Beside the hood of a slope machine, a tilt sensor and cables on the deck need shelter from clods and rain, roughly from x 160 to 400 and out to y 300 (millimetres, x forward of the axle, y left of the middle, z above ground). The cover hangs on the hood's side at y 103, on two M6 nuts at x 150, z 595 and x 230, z 590. A hot silencer shield reaches forward to x 110, from y 246 outwards and down to z 573, and from x 441 forward a frame rolls inside a circle of 109 mm radius about y 0, z 400; ten are wanted a year, in the machine's orange.

The cover has to fall forwards and outwards at once, so it is curved both ways. At ten a year I print it in PA12 and paint it, instead of paying for a mould.

It is a shell from x 90 to 468, reaching about y 348 at its widest. It is 4 mm thick where it runs level, and thins to about 2.5 mm at the front, where it falls steeply. An upright flange, some 50 mm high at the screws, lies against the hood and takes both screws, and a 26 mm bend leads into the top. The outer edge turns down, which stiffens it.

The rear outer corner is cut back to x 136, and to x 158 beyond y 290, to keep nylon out from under the silencer. The front inner corner is cut away from x 385 on, where the frame rolls.

The top is closed, at full thickness. The cover on the machine's right has a 70 x 24 mm slot and a 34 mm hole there for hoses, so this one is not its plain mirror image. Nothing would pass through either on this side, and the hole would open right above the tilt sensor's plug and let rain and small clods in on what the cover should shelter.

The model, in CadQuery:

```python
"""Fender left."""

from math import acos, sin, tan
import cadquery as cq

UP = (0, 0, 1)
CLEAR = {3: 3.4, 5: 5.5, 6: 6.6, 8: 9, 10: 11, 12: 13.5, 14: 15.5}  # clearance holes, ISO 273 medium
OIL_X = -240
OIL_L = 368
OIL_Y = -219
HOOD_Y = 100
PANEL_T = 3
FENDER_T = 4
FENDER_SCREWS = [(150, 595), (230, 590)]
FENDER_ROWS = [(90, 606, 556, 552, 340), (160, 607, 557, 552, 342), (240, 600, 553, 541, 341), (330, 566, 528, 492, 333), (400, 516, 480, 431, 310), (468, 438, 402, 372, 245)]  # x, heights of lip, root and edge, width


def outline(plane, points):
    """Closed lines and arcs through corners (x, y) or (x, y, radius), from a sharp first corner."""
    corners = [cq.Vector(p[0], p[1]) for p in points]
    sketch = plane.moveTo(corners[0].x, corners[0].y)
    for k in range(1, len(points)):
        corner, point = corners[k], points[k]
        if len(point) < 3 or not point[2]:
            sketch = sketch.lineTo(corner.x, corner.y)
            continue
        back = (corners[k - 1] - corner).normalized()
        on = (corners[(k + 1) % len(corners)] - corner).normalized()
        half = acos(back.dot(on)) / 2
        reach = point[2] / tan(half)
        start = corner + back * reach
        middle = corner + (back + on).normalized() * (point[2] * (1 / sin(half) - 1))
        end = corner + on * reach
        sketch = sketch.lineTo(start.x, start.y).threePointArc((middle.x, middle.y), (end.x, end.y))
    return sketch.close()


def strip(path, t):
    """Corners of a bent sheet that lies t thick on the left of its path (t < 0: on the right)."""
    ways = [(cq.Vector(b[0], b[1]) - cq.Vector(a[0], a[1])).normalized() for a, b in zip(path, path[1:])]
    other = []
    for k, point in enumerate(path):
        before, after = ways[max(k - 1, 0)], ways[min(k, len(ways) - 1)]
        shift = cq.Vector(*UP).cross(before + after) * (t / (1 + before.dot(after)))
        radius = point[2] - t * (1 if before.cross(after).z > 0 else -1) if len(point) > 2 else 0
        other.append((point[0] + shift.x, point[1] + shift.y, radius))
    return [*path, *reversed(other)]


def make_fender_right():
    """Without the right cover's openings for hoses, since none pass on the left."""
    wall = -HOOD_Y - PANEL_T
    sections = [
        outline(
            cq.Workplane("YZ", origin=(x, 0, 0)),
            strip([(wall, lip), (wall, inner, 26), (-edge + 30, outer + 4, 80), (-edge, outer - 4, 10), (-edge - 2, outer - 26)], -FENDER_T),
        ).val()
        for x, lip, inner, outer, edge in FENDER_ROWS
    ]
    fender = cq.Workplane(obj=cq.Solid.makeLoft(sections))
    fender = fender.cut(
        outline(
            cq.Workplane("XY"),
            [(60, OIL_Y + 8), (OIL_X + OIL_L + 8, OIL_Y + 8, 8), (OIL_X + OIL_L + 8, -290, 4), (OIL_X + OIL_L + 30, -290, 6), (OIL_X + OIL_L + 30, -400), (60, -400)],
        ).extrude(700)
    )
    fender = fender.cut(
        outline(cq.Workplane("XY"), [(385, -90), (400, -140, 20), (500, -165), (500, -90)]).extrude(700)
    )  # the frame's head rolls here
    screws = cq.Workplane("XZ", origin=(0, wall + 1, 0)).pushPoints(FENDER_SCREWS).circle(CLEAR[6] / 2).extrude(13)
    return fender.cut(screws)


result = make_fender_right().mirror("XZ")
```
